Behind the motor of a wrist joint, one piece must hold the shaft's rear bearing, the brake and the posts for the encoder. Heights run rearward from the output seam.

- Housing: 66 mm bore, open to the rear from a shoulder at 50. Four M2.5 threads on a 58 mm circle at 45°.
- Bearing 17 x 26 x 5 at 50.5 to 55.5. Its outer ring must slide; a wave washer (22 to 25 mm) works in 1 mm behind it.
- Brake: 42 mm across, stands at 57.5, three M2.5 screws on a 35 mm circle; 0.35 N m.
- Three M3 posts on a 54 mm circle. Brake screws and posts start at 60°.
- Motor leads and bus wires pass on the 0° side, 21 mm or more from the axis, in a channel 18 mm wide.

Bearing and encoder need a common centre. 300 a year.

Everything here has to share one centre, so I turn the disc from 6061 bar and cut its rim and bearing seat to close limits. The rim is 65.98 mm, 0.02 under the housing's bore.

The disc is 7.5 mm thick, from the shoulder at 50 to the brake's face at 57.5. The 26 mm seat goes 6.5 mm deep, which holds the bearing and the washer's 1 mm. A lip 1 mm thick with a 22 mm hole backs the washer and clears the 17 mm shaft.

The brake loads its screws with only 0.35 / 0.0175 / 3 = 7 N each, so M2.5 threads cut straight into aluminium will do. All threads run right through, so no tap works in a blind hole.

For the wires I mill a notch 18 mm wide from the rim to 18 mm from the axis. That leaves 5 mm of wall round the bearing, and its inner corners are rounded to 3.5 mm.

The part in CadQuery (millimetres):

```python
"""Small bearing carrier."""

import cadquery as cq

LEAD_IN = 0.5  # chamfer at seats and spigots
CENTRING = 0.02  # play of the pilots that centre gear, motor shaft and encoders on one another
seal_d = 23
bearing_d, bearing_w = 26, 5
room = 66
front, back = carrier_z = (50, 57.5)
carrier_pcd = 58
small_m = 2.5
channel = 18
lead_x = 21.5
brake_pcd = 35
post_pcd = 54
SPRING_ROOM = 1

floor = front + 0.5 + bearing_w + SPRING_ROOM
bore_r, outer_r, seal_r = bearing_d / 2, (room - CENTRING) / 2, (seal_d - 1) / 2

carrier = (
    cq.Workplane("XZ")
    .polyline([(bore_r, front), (outer_r, front), (outer_r, back), (seal_r, back), (seal_r, floor), (bore_r, floor)])
    .close()
    .revolve(360, (0, 0), (0, 1))
    .faces("<Z").edges().chamfer(LEAD_IN)
    .faces(">Z").edges(cq.selectors.RadiusNthSelector(-1)).chamfer(LEAD_IN)
)

notch_start = lead_x - 3.5
carrier_notch = (
    cq.Workplane("XY", origin=(0, 0, front))
    .center((notch_start + room) / 2, 0)
    .rect(room - notch_start, channel)
    .extrude(back - front)
    .edges("|Z").fillet(3.5)
)
carrier = carrier.cut(carrier_notch)

# housing, brake and posts
for pcd, count, start, d in (
    (carrier_pcd, 4, 45, small_m + 0.4),
    (brake_pcd, 3, 60, small_m),
    (post_pcd, 3, 60, 3),
):
    carrier = (
        carrier.faces(">Z").workplane(origin=(0, 0, back))
        .polarArray(pcd / 2, start, 360, count)
        .hole(d)
    )

result = carrier
```
